The turning tube between a welding robot's elbow and its wrist housing. The datum is its roll axis, x toward the wrist, measured from the elbow axis.

- Elbow end: the drive hub's face at x 169, with a 50 mm spigot 4 mm long and eight M6 × 35 screws on a 62 mm circle, which pass 22 mm of hub. The fixed housing, 103 mm across, ends at x 168.
- Wrist end: the wrist housing's 100 mm collar at x 428, with a 52 mm pilot bore 4 mm deep. Four M6 × 50 screws at y ±17, z ±27 pass 38.6 mm of housing and washer. A 6 mm pin at z 33 sets the angle.
- Four leads of 5 and 6 mm run through the middle and twist by ±270°.
- Zero: the fixed housing's rim has a notch on top, 3.2 mm wide, with its floor at a radius of 49.5 mm. A key across it and a notch in the tube holds the roll axis at zero.
- An M5 thread at x 265, on the +y side, takes the user's own cable clip; a screw closes it until then.
- Load: bending up to 612 N m, the elbow drive's peak; torsion 68 N m.
- Spatter outside. 1,500 a year.

Light, stiff and open inside: that calls for an aluminium tube, but a plain tube does not work. The elbow's screws sit at a radius of 31 mm, inside the 33 mm radius of the hollow, so the ends must close in to give them metal. A sand casting with one core does this: 66 mm wide in the middle, 40 mm at both ends.

The waist is 77 mm across with a 5.5 mm wall. Its section modulus is π / 32 × (77⁴ − 66⁴) / 77 = 20,600 mm³, so 612 N m gives 30 MPa, well within heat-treated A356.

Toward the elbow the outside flares to 103 mm, like the fixed housing, and stops 1 mm short of it. At the wrist a 100 mm flange matches the collar. Each M6 screw has at least 11 mm of thread.

A recess takes the hub's spigot, and a 3 mm spigot centres the wrist housing. A pressed-in pin sets the angle.

The tube's zero notch goes down to a radius of 49.5 mm, level with the housing's. So a straight key, its edge rounded like the notches' floors, sits 2 mm deep in both. That is why the rim is 103 mm across: with one of 98 mm, the key would rest in the housing's notch, 0.5 mm clear of the tube, and hold nothing. The larger rim and its flare cost about 40 g.

The model, in FreeCAD:

```python
"""Forearm."""

import FreeCAD as App
import Part
from FreeCAD import Vector
import math

X, Y, Z = Vector(1, 0, 0), Vector(0, 1, 0), Vector(0, 0, 1)
PITCH = {3: 0.5, 4: 0.7, 5: 0.8, 6: 1.0, 8: 1.25, 10: 1.5, 12: 1.75, 16: 2.0}
TAP_DRILL = {3: 2.5, 4: 3.3, 5: 4.2, 6: 5, 8: 6.8, 10: 8.5, 12: 10.2, 16: 14}
COUNTERBORE = {3: 6.5, 4: 8, 5: 10, 6: 11, 8: 15, 10: 18, 12: 20, 16: 33}
WASHER = {5: (5.3, 10, 1), 6: (6.4, 12, 1.6), 8: (8.4, 16, 1.6), 10: (10.5, 20, 2)}  # ISO 7089, 300 HV, captive under the heads that bear on cast aluminium
PLAY = 0.04  # off the diameter of every pilot and spigot
PRESS = 0.02  # of the diameter, between a ring or dowel and the seat that it is pressed or glued into
LEAD = 0.5  # lead-in chamfer of bores and shaft ends
NOTCH = (3.2, 3)  # width and depth of the zero marks: a key drops into both of a pair when their axis is at zero


def circle_of(pcd, count, start=0):
    return [(pcd / 2 * math.cos(a), pcd / 2 * math.sin(a)) for a in (math.radians(start + 360 * k / count) for k in range(count))]


def corners(width, height):
    return [(u * width / 2, v * height / 2) for u, v in ((1, 1), (-1, 1), (-1, -1), (1, -1))]


DOWEL = (6, 16)
SNOUT = (103, 168)  # the fixed housing's diameter and end
FOREARM = [(SNOUT[0] / 2, 172), (41.5, 222), (38.5, 310), (38.5, 418)]  # (radius, x) along its outside; the rim is as wide as the fixed housing, so that a straight key fits both zero notches
FOREARM_X, FOREARM_FLANGE, FOREARM_SPIGOT = (169, 428), 100, (52, 3)
FOREARM_BORE = [(20, 193), (33, 205), (33, 394), (20, 406)]
FOREARM_BLANK = Vector(265, FOREARM[2][0], 0)  # an M5 screw closes the thread for the user's own cable clips
HUB4_SPIGOT = (50, 4)


def turn(outline, at=Vector(0, 0, 0), normal=Z):
    """Revolves (radius, height) corners about the normal through a point."""
    points = [Vector(r, 0, h) for r, h in outline]
    solid = Part.Face(Part.makePolygon(points + points[:1])).revolve(Vector(0, 0, 0), Z, 360)
    solid.Placement = App.Placement(at, App.Rotation(Z, normal))
    return solid


def sink(d, depth, at, normal):
    """The cutter of a seat with its lead-in."""
    return turn([(0, 0), (d / 2 + LEAD, 0), (d / 2, -LEAD), (d / 2, -depth), (0, -depth)], at, normal)


def tap(at, normal, size, grip, length):
    """The cutter of a blind tapped hole with the drill's point; the normal points toward the screw's head."""
    r, core = size / 2, TAP_DRILL[size] / 2
    thread = math.ceil(length - grip + 1.5 * PITCH[size] + 0.3)
    drilled = thread + 3 * PITCH[size]
    return turn([(0, 0), (r, 0), (r, -thread), (core, -thread), (core, -drilled), (0, -drilled - 0.6 * core)], at, normal)


def dowel_hole(at, normal, d, depth):
    return turn([(0, 0), (d / 2, 0), (d / 2, depth), (0, depth + 0.3 * d)], at, normal)


def notch(x, z, run=10):
    """A zero mark, from z outward."""
    width, depth = NOTCH
    r = width / 2
    arc = Part.Arc(Vector(x, -r, z + r), Vector(x, 0, z), Vector(x, r, z + r)).toShape()
    sides = Part.makePolygon([Vector(x, r, z + r), Vector(x, r, z + r + run), Vector(x, -r, z + r + run), Vector(x, -r, z + r)])
    return Part.Face(Part.Wire([arc] + sides.Edges)).extrude(X * depth)


def tangent_arc(start, end, tangent):
    """An arc that leaves its start along a unit tangent, and its tangent at the end."""
    chord = end - start
    along = Vector(chord).normalize()
    half = (tangent + along).normalize()
    middle = start + half * (chord.Length / 2 / half.dot(along))
    return Part.Arc(start, middle, end).toShape(), along * (2 * along.dot(tangent)) - tangent


def forearm_outside():
    (root, end), r = FOREARM_X, FOREARM_FLANGE / 2
    shoulder, flare, waist, back = (Vector(x, y, 0) for y, x in FOREARM)
    line = Part.makePolygon([waist, back, Vector(back.x, r, 0), Vector(end, r, 0), Vector(end, 0, 0), Vector(root, 0, 0), Vector(root, shoulder.y, 0), shoulder])
    lower, tangent = tangent_arc(waist, flare, Vector(-1, 0, 0))
    upper, _ = tangent_arc(flare, shoulder, tangent)
    return Part.Face(Part.Wire(line.Edges + [upper, lower])).revolve(Vector(0, 0, 0), X, 360)


def forearm_room(beyond):
    """The outline of its bore, run on beyond both ends."""
    (root, end), r = FOREARM_X, FOREARM_BORE[0][0]
    return [(0, root - beyond), (r, root - beyond), *FOREARM_BORE, (r, end + beyond), (0, end + beyond)]


root, end = FOREARM_X
d, length = FOREARM_SPIGOT
r = (d - PLAY) / 2
spigot = turn([(0, -1), (r, -1), (r, length - LEAD), (r - LEAD, length), (0, length)], Vector(end, 0, 0), X)
p = forearm_outside().fuse(spigot)

cutters = [
    turn(forearm_room(length), Vector(0, 0, 0), X),
    sink(HUB4_SPIGOT[0], HUB4_SPIGOT[1] + 1, Vector(root, 0, 0), -X),
]
cutters += [tap(Vector(root, y, z), -X, 6, 22, 35) for y, z in circle_of(62, 8)]
# driven from the wrist end, through its housing
cutters += [tap(Vector(end, y, z), X, 6, 37 + WASHER[6][2], 50) for y, z in corners(34, 54)]
cutters += [
    dowel_hole(Vector(end, 0, 33), -X, DOWEL[0] - PRESS, DOWEL[1] / 2),
    Part.makeCylinder(COUNTERBORE[5] / 2, 2, FOREARM_BLANK, Y),
    Part.makeCylinder(5 / 2, 6, FOREARM_BLANK, -Y),
    notch(root, FOREARM[0][0] - 2),
]
for cutter in cutters:
    p = p.cut(cutter)

result = p
Part.show(result)
```
